A robot arm stands on a welded pedestal, and this part is the upright between its two plates, which lie 660 mm apart face to face. Both plates are 20 mm thick with a 400 mm opening on the common axis that must stay clear. The lower plate is 700 mm square, the upper a ring 650 mm across. Screws and washers under the ring reach in to 286 mm from the axis and must be reachable from outside. Four 12 mm ribs at 45° to the plate's sides will be welded to the part's outside. In hard braking the robot puts a tilting moment of about 10 kN m on it, and its top may tilt by no more than 0.1 mm per metre. It stands indoors in wet stone dust. We need 800 a year.

Tilt decides this part. I choose a round tube of 508 mm outside diameter and 10 mm wall, because the robot can lean in any direction. Its second moment is 4.85 × 10⁸ mm⁴, so 10 kN m over 660 mm tilts the top 0.065 mm per metre. A 420 mm tube of the same wall would just clear the opening, but tilts 0.12 and fails. Stress is only about 5 MPa.

The outside radius of 254 mm leaves 32 mm to the screws and washers under the ring. Inside, 488 mm clears the 400 mm opening all round.

S355 plate is laser-cut to a rectangle, rolled and welded along one seam. Both ends are plain and square, ready for fillet welds to the plates. The tube has no holes of its own, and it's painted with the finished weldment.

The model, in OpenSCAD:

```openscad
// Pedestal tube.

$fn = 256;

PEDESTAL_HIGH = 700;
PEDESTAL_PLATE = 20;
TUBE_D = 508;
TUBE_WALL = 10;
TUBE_LENGTH = PEDESTAL_HIGH - 2 * PEDESTAL_PLATE;

eps = 0.1;

module sleeve(bore, outside, length) {
    difference() {
        cylinder(d = outside, h = length);
        translate([0, 0, -eps])
            cylinder(d = bore, h = length + 2 * eps);
    }
}

sleeve(TUBE_D - 2 * TUBE_WALL, TUBE_D, TUBE_LENGTH);
```
